We need the compound gear that takes drive from a motor pinion and passes it on at a smaller diameter. It turns freely on a fixed, hardened 4 mm pin, at 1700 rpm in grease.

Measure along the pin from the boss at its foot. The next part on the pin starts at 10.4 mm. The motor pinion has 13 teeth, module 0.5, profile shift +0.4, and spans -0.4 to 4.6 mm; its axis is 15 mm away. The driven wheel has 40 teeth, module 0.5, shift -0.2, and spans 5.2 to 9.7 mm, also at 15 mm. Pressure angle is 20° throughout.

Torque on this gear peaks at 0.49 N·m when the mechanism jams. Yearly need: 20,000.

Both centre distances are 15 mm at module 0.5, so each pair must total 60 teeth. That gives 47 teeth to mesh with the motor pinion and 20 to drive the wheel, with shifts of -0.4 and +0.2 to match their mates.

The 47-tooth part is 4 mm wide and the 20-tooth part 6 mm. Together they fill 10 mm of the 10.4 mm space, which leaves 0.2 mm at each end.

In a jam the small teeth carry 0.49 N·m / 5 mm = 98 N over 4.5 mm, about 140 MPa in bending, so the steel is hardened. Sintering forms both sets of teeth in one pressing, where cutting the small set against the large one would need runout room. There is 2.5 mm of metal between the small teeth's roots and the bore, enough to press soundly. The bore is ground after hardening to 4.03 mm.

The model, in CadQuery:

```python
"""First gear. Z = 0 is the free end of the small teeth, 10.2 mm from the boss, and Z runs toward the boss."""

from math import acos, cos, degrees, pi, radians, sin, tan
import cadquery as cq

STAGES = [(0.5, 13, 47, 0.4), (0.5, 20, 40, 0.2), (0.6, 14, 36, 0.25), (0.8, 12, 40, 0.35)]
PRESSURE_ANGLE = 20
TOOTH_THINNING = 0.05
MAIN_PIN_D = 4
GEAR_PLAY = 0.03  # on the pins
FIRST_WHEEL_W, FIRST_PINION_W = 4, 6


def polar(radius, angle):
    return (radius * cos(radians(angle)), radius * sin(radians(angle)))


def teeth(module, count, shift):
    """Involute spur teeth, the first centred on X."""
    pitch_r, angle = module * count / 2, radians(PRESSURE_ANGLE)
    base_r = pitch_r * cos(angle)
    tip_r, root_r = pitch_r + module * (1 + shift), pitch_r - module * (1.25 - shift)
    foot_r = root_r + 0.22 * module
    thickness = module * (pi / 2 + 2 * shift * tan(angle)) - TOOTH_THINNING

    def half(radius):
        roll = acos(min(base_r / radius, 1))
        return degrees(thickness / (2 * pitch_r) + tan(angle) - angle - tan(roll) + roll)

    start_r = base_r if base_r > foot_r + 0.05 else foot_r
    radii = [start_r + (tip_r - start_r) * (k / 4) ** 1.5 for k in range(5)]
    step = 360 / count
    outline = cq.Workplane("XY").moveTo(*polar(foot_r, -half(foot_r)))
    for k in range(count):
        middle = k * step
        rising = [polar(r, middle - half(r)) for r in radii]
        falling = [polar(r, middle + half(r)) for r in reversed(radii)]
        if start_r > foot_r:
            outline = outline.lineTo(*rising[0])
        outline = (
            outline.spline(rising[1:], includeCurrent=True)
            .threePointArc(polar(tip_r, middle), falling[0])
            .spline(falling[1:], includeCurrent=True)
        )
        if start_r > foot_r:
            outline = outline.lineTo(*polar(foot_r, middle + half(foot_r)))
        outline = outline.threePointArc(
            polar(root_r, middle + step / 2), polar(foot_r, middle + step - half(foot_r))
        )
    return outline.close()


def pinion_teeth(stage):
    module, count, _, shift = STAGES[stage]
    return teeth(module, count, shift)


def wheel_teeth(stage):
    module, _, count, shift = STAGES[stage]
    return teeth(module, count, -shift)


stage = 0
pinion_w = FIRST_PINION_W
wheel_w = FIRST_WHEEL_W
pin_d = MAIN_PIN_D + GEAR_PLAY

wheel = wheel_teeth(stage).extrude(wheel_w).translate((0, 0, pinion_w))
bore = cq.Workplane("XY").circle(pin_d / 2).extrude(pinion_w + wheel_w)

result = pinion_teeth(stage + 1).extrude(pinion_w).union(wheel).cut(bore)
```
